Everything below the handles of a camera gimbal hangs from this pan shaft and turns with it. It passes up through a hollow motor with a 12 mm bore. Heights are from the face where the hanging cage bolts on.

- Cage plate, below 0: 2 mm thick, 8.3 mm centre hole, four M3 clearance holes on an 18 mm circle.
- 4.5 to 9.5: a ball bearing, 8 mm bore, inner ring 10.6 mm outside. It guides only and must carry no weight.
- 14 to 20: the motor's hub, 8 mm bore, with an M3 set screw at 17, in line with one cage screw.
- 58 to 63: a flanged bearing, 5 mm bore, which carries the weight. An M5 lock nut sits on top.

The load is 45 N hanging, 8 N m of bending if the gimbal is laid on its side, and 0.19 N m of torque. Bearings must slide on by hand. 600 a year.

Weight and bending go to different places, so the shaft is stepped. At the top, a shoulder and the lock nut grip the 5 mm bearing, and the 45 N hangs there. At the bottom, the 10 mm neck stops 0.5 mm short of the 8 mm bearing, which therefore only guides.

Bending is worst at that lower bearing. The shaft is 7.99 mm there with a 5 mm bore, a section modulus of 42.4 mm3, so 8 N m gives about 190 MPa. I choose 42CrMo4, which carries this with a wide margin. The bore stops 5 mm below the upper shoulder, so the thin end stays solid.

It is turned in one piece with its 24 x 3 mm flange, which is tapped M3 for the cage. An 8 mm pilot centres the cage plate. Both journals are ground 0.01 mm under their bearings' bores, so nothing is pressed through the balls. A flat 0.5 mm deep takes the set screw. Zinc protects the rest. On a journal, 5 µm of it would add 0.01 mm to the diameter and use up the clearance. So the shaft is plated first; then the 5 mm seat and the whole 8 mm length, over which the lower bearing and the hub slide, are ground to size and left bare, with a film of oil.

The part in CadQuery (millimetres):

```python
"""Flange shaft."""

import cadquery as cq

PLATE = 1.5
GAP = 32  # between the two plates of a cage
HALF = GAP / 2
FACE = HALF + PLATE  # a cage's middle to its outer face
M3 = 3
M5 = 5
LEAD_IN = 0.3
MOTOR_H = 24
HUB_H = 6
MAIN_BORE = 8
MAIN_W = 5
END_BORE = 5
END_W = 5
END_FLANGE_W = 1
HOLDER_LIP = 1
HOLDER_H = MAIN_W + HOLDER_LIP
FLANGE_D, FLANGE_H, FLANGE_PCD, FLANGE_PILOT = 24, 3, 18, 1.5
NECK_D, NECK_H, SHOULDER_D, SHOULDER_H = 10, 1.5, 6.5, 2
SLIDE = 0.01
FLAT = 0.5
FLAT_W = 6
END_FLOAT = 0.5
NUT_THREAD, RELIEF_D, RELIEF_W = 7.5, 3.8, 1.5
SHAFT_BORE, SHAFT_WEB, UNDERCUT_D, UNDERCUT_W = 5, 5, 4.6, 0.8
POST_H = 15
PAN_PLATE_Z = FACE + POST_H
HUB_Z = HALF - MOTOR_H - HUB_H  # the rotor hub's free face, from the cage's middle
FLANGE_OUT = HOLDER_H + NECK_H + FLANGE_H  # a motor cage's face to its shaft's flange face


def turned(profile):
    """A solid of revolution about z from (radius, z) corners."""
    return cq.Workplane("XZ").polyline(profile).close().revolve(360, (0, 0, 0), (0, 1, 0))


SHAFT_NECK = FLANGE_H + NECK_H - END_FLOAT


def shaft_heights(face, end_plate_z):
    """From a flange shaft's flange face: the flat, the step, the end bearing's shoulder, the thread's start and its end."""
    flange_z = face + FLANGE_OUT
    shoulder = flange_z + end_plate_z + PLATE + END_FLANGE_W - END_W
    nut = shoulder + END_W + 0.5
    return flange_z + HUB_Z + HUB_H / 2, shoulder - SHOULDER_H, shoulder, nut, nut + NUT_THREAD


PAN_SHAFT = shaft_heights(FACE, PAN_PLATE_Z)


def flange_shaft(heights):
    """A 688 behind the flange, an F605 and a lock nut at the far end."""
    flat, step, shoulder, nut, end = heights
    flange, pilot, body, end_seat = FLANGE_D / 2, MAIN_BORE / 2, (MAIN_BORE - SLIDE) / 2, (END_BORE - SLIDE) / 2
    undercut, relief = shoulder + UNDERCUT_W, nut - RELIEF_W
    shaft = turned([(0, -FLANGE_PILOT), (pilot - LEAD_IN, -FLANGE_PILOT), (pilot, LEAD_IN - FLANGE_PILOT), (pilot, 0),
                    (flange - LEAD_IN, 0), (flange, LEAD_IN), (flange, FLANGE_H - LEAD_IN), (flange - LEAD_IN, FLANGE_H),
                    (NECK_D / 2, FLANGE_H), (NECK_D / 2, SHAFT_NECK), (body, SHAFT_NECK),
                    (body, step - 1), (SHOULDER_D / 2, step), (SHOULDER_D / 2, shoulder),
                    (UNDERCUT_D / 2, shoulder), (UNDERCUT_D / 2, undercut), (end_seat, undercut),
                    (end_seat, relief - LEAD_IN), (end_seat - LEAD_IN, relief), (RELIEF_D / 2, relief), (RELIEF_D / 2, nut),
                    (M5 / 2, nut), (M5 / 2, end - 0.5), (M5 / 2 - 0.5, end), (0, end)])
    flat_cut = cq.Workplane("XY", origin=(MAIN_BORE / 2 - FLAT + 1, 0, flat)).box(2, MAIN_BORE, FLAT_W)
    holes = cq.Workplane("XY").polarArray(FLANGE_PCD / 2, 0, 360, 4).circle(M3 / 2).extrude(FLANGE_H)
    bore = (
        cq.Workplane("XY", origin=(0, 0, -FLANGE_PILOT))
        .circle(SHAFT_BORE / 2)
        .extrude(FLANGE_PILOT + shoulder - SHAFT_WEB)
    )
    return shaft.cut(flat_cut).cut(holes).cut(bore)


result = flange_shaft(PAN_SHAFT)
```
